- Carries the bait under a fishing drone: 20 N steady, 60 N when the line snatches.
- Datum: hull centre at the seam; x right, y rearward, z up, in mm.
- Above: a plate with its underside at z = -34. Its lug, 9.9 square with corners of 2.3 radius, is centred at y = -17 and reaches z = -43.5. An M4 screw crosses the lug along x at z = -39.
- Behind: the release mechanism's front face at y = 9, with M2.5 threads at x = -14.5, z = -39.5 and -52.
- A 2.96 mm pin slides along y at x = 0, z = -53.2. Shut, its tip is at y = -6.4; open, at 3.9. It runs in two bushes, 5.05 outside and 6 long; the rear one stands 1.2 out of the hook's rear face and centres the mechanism on the pin.
- In front: a camera bracket 16 wide and 3 thick, its top at z = -36, held by M2.5 screws from above at y = -29 and -36.
- The bait's ring must drop freely, straight down at y = 0.
- Salt water; 4,000 a year.

The pin should be held on both sides of the ring, so the hook ends in two jaws, each 6 mm long, with a 6 mm throat between them. The open pin's tip stops 0.9 mm behind the throat. The throat is 11.5 deep, which leaves 6 mm above the pin for the ring.

Both bush seats are drilled and reamed in one line through the jaws, so the pin cannot bind.

The nose takes the lug in a 10 mm square opening, with 3 mm of wall on each side. Snatching at 60 N on a 17 mm lever gives 1,020 N·mm there; two walls 10 high, less the M4 screw's 4.2 mm hole, offer 93 mm³, so 11 MPa. A side flange 4 mm thick takes the two screws to the mechanism, and a rebate at z = -39 seats the bracket, with room for its screw heads under the plate.

The faces lie square to each other and the yearly number is modest, so it is milled from 6061 bar, from above and below.

The part in OpenSCAD (millimetres):

```openscad
// Hook.

$fn = 96;
eps = 0.01;

BELLY = -31;
MOUNT_Y = -17;
MOUNT_T = 3;
MOUNT_LUG = 10;
HOOK_TOP = BELLY - MOUNT_T;
HOOK_W = 16;
HOOK_NOSE = -40;
HOOK_JAW = -9;
HOOK_BOTTOM = -57;
HOOK_GAP = 6;
HOOK_THROAT = 11.5;
NOSE_BOTTOM = -44;
CROSS_SCREW_Z = -39;
ARM_REBATE = -24.5;
HOOK_FLANGE_X = -18;
HOOK_FLANGE_T = 4;
HOOK_SCREWS = [[-14.5, -39.5], [-14.5, -52]];
BOX_Y = [9, 61];
PIN_Z = -53.2;
PIN_BUSH_D = 5;
BRACKET_TOP = -36;
BRACKET_T = 3;
BRACKET_HOLES = [-29, -36];

module rod(d, z0, z1) {
    translate([0, 0, min(z0, z1)])
        cylinder(d = d, h = abs(z1 - z0));
}

module block(x, y, z) {
    translate([x[0], y[0], z[0]])
        cube([x[1] - x[0], y[1] - y[0], z[1] - z[0]]);
}

module rounded(w, h, r) {
    offset(r = r)
        square([w - 2 * r, h - 2 * r], center = true);
}

// Seen from the right: its x is the product's y, and its y the height.
module side_plane() {
    rotate([90, 0, 90]) children();
}

module hook_outline() {
    half = HOOK_W / 2;
    back = BOX_Y[0];
    nose_r = 3;
    flange_r = 3.5;

    offset(r = -flange_r) offset(delta = flange_r) {
        hull() {
            for (x = [-half + nose_r, half - nose_r])
                translate([x, HOOK_NOSE + nose_r]) circle(nose_r);
            translate([-half, back - HOOK_FLANGE_T])
                square([HOOK_W, HOOK_FLANGE_T]);
        }
        translate([HOOK_FLANGE_X, back - HOOK_FLANGE_T])
            square([half - HOOK_FLANGE_X, HOOK_FLANGE_T]);
    }
}

across = [-HOOK_W, HOOK_W];

difference() {
    translate([0, 0, HOOK_BOTTOM])
        linear_extrude(HOOK_TOP - HOOK_BOTTOM) hook_outline();

    // Below the nose, and the rebate on top of the arm
    block(across, [HOOK_NOSE - eps, HOOK_JAW], [HOOK_BOTTOM - eps, NOSE_BOTTOM]);
    block(across, [HOOK_NOSE - eps, ARM_REBATE], [BRACKET_TOP - BRACKET_T, HOOK_TOP + eps]);

    // Pocket for the mount's lug
    translate([0, MOUNT_Y, NOSE_BOTTOM - eps])
        linear_extrude(HOOK_TOP - NOSE_BOTTOM + 2 * eps)
            rounded(MOUNT_LUG, MOUNT_LUG, 2.2);

    // Throat and cross screw
    side_plane() linear_extrude(2 * HOOK_W, center = true) {
        hull()
            for (s = [-1, 1])
                translate([0, HOOK_BOTTOM + s * (HOOK_THROAT - HOOK_GAP / 2)])
                    circle(d = HOOK_GAP);
        translate([MOUNT_Y, CROSS_SCREW_Z]) circle(2.1);
    }

    // Pin bush and flange screws
    rotate([90, 0, 0]) linear_extrude(2 * (BOX_Y[0] + eps), center = true) {
        translate([0, PIN_Z]) circle(d = PIN_BUSH_D);
        for (p = HOOK_SCREWS)
            translate(p) circle(1.35);
    }

    // Bracket screws
    for (y = BRACKET_HOLES)
        translate([0, y, 0]) rod(2.5, NOSE_BOTTOM - eps, HOOK_TOP + eps);
}
```
